- Job: carry the upper eye of a wheel's spring strut, and help to hold up a plate above it.
- Heights are from the floor, x from the robot's middle, y forward from the wheel axle.
- Stands on the chassis plate, top face at z = 35. The upper plate's underside is at z = 180.
- Strut eye: centre at x = 151, y = -60, z = 170, turning on a shoulder screw with an M5 thread that points inward. The strut's rings are 23 mm across.
- The moving axle clamp comes back to y = -48 in front of it.
- The spring pushes up with about 80 N at full bump.
- Splashes from the floor.
- Same piece for left and right, 6,000 a year in total.

The two plates set the length at 145 mm, and the strut hangs beside the post, so a flat bar does the job. I saw it from 12 x 30 mm 6061-T6 and only drill and tap it.

It stands at x = 130. Its outer face is then 15 mm from the eye's middle, and the strut's rings clear it by 3.5 mm. The 80 N act 21 mm from the bar's centre, 1.7 N m on 720 mm³, or 2.3 MPa. The section is set by its threads, not by strength.

Two M5 threads in the foot, 16 mm apart, keep the post from turning. The eye's thread goes straight through the 12 mm thickness. It lies only 10 mm below the top, so the top thread is moved 16 mm back; above the cross hole, its 12 mm depth would break into it. With the cross hole open at both faces, one piece serves both sides.

CAD program (CadQuery, mm):

```python
"""Damper post. Carries a damper's upper eye, and the upper plate.

Here x = 0 is the post's own middle, which stands 130 mm left or right of the robot's; y and z are the robot's.
"""

import cadquery as cq

SIDES = (-1, 1)  # rear, front
CHASSIS_Z, CHASSIS_T = 30, 5
FLOOR_Z = CHASSIS_Z + CHASSIS_T
UPPER_EYE = (-60, 170)
UPPER_Z = 180
POST_THREAD = 12
TOWER_T, TOWER_W, TOWER_Y = 12, 30, -68  # the flat posts that carry the dampers
TOWER_FOOT_YS, TOWER_TOP_Y = [TOWER_Y + e * 8 for e in SIDES], TOWER_Y - 8

post = (
    cq.Workplane("XY", origin=(0, TOWER_Y, FLOOR_Z))
    .box(TOWER_T, TOWER_W, UPPER_Z - FLOOR_Z, centered=(True, True, False))
    .copyWorkplane(cq.Workplane("XY", origin=(0, 0, FLOOR_Z)))
    .pushPoints([(0, y) for y in TOWER_FOOT_YS])
    .circle(2.5)
    .extrude(POST_THREAD, combine="cut")
    .copyWorkplane(cq.Workplane("XY", origin=(0, TOWER_TOP_Y, UPPER_Z)))
    .circle(2.5)
    .extrude(-POST_THREAD, combine="cut")
    .copyWorkplane(cq.Workplane("YZ"))
    .pushPoints([UPPER_EYE])
    .circle(2.5)
    .extrude(TOWER_T, both=True, combine="cut")
)

result = post
```
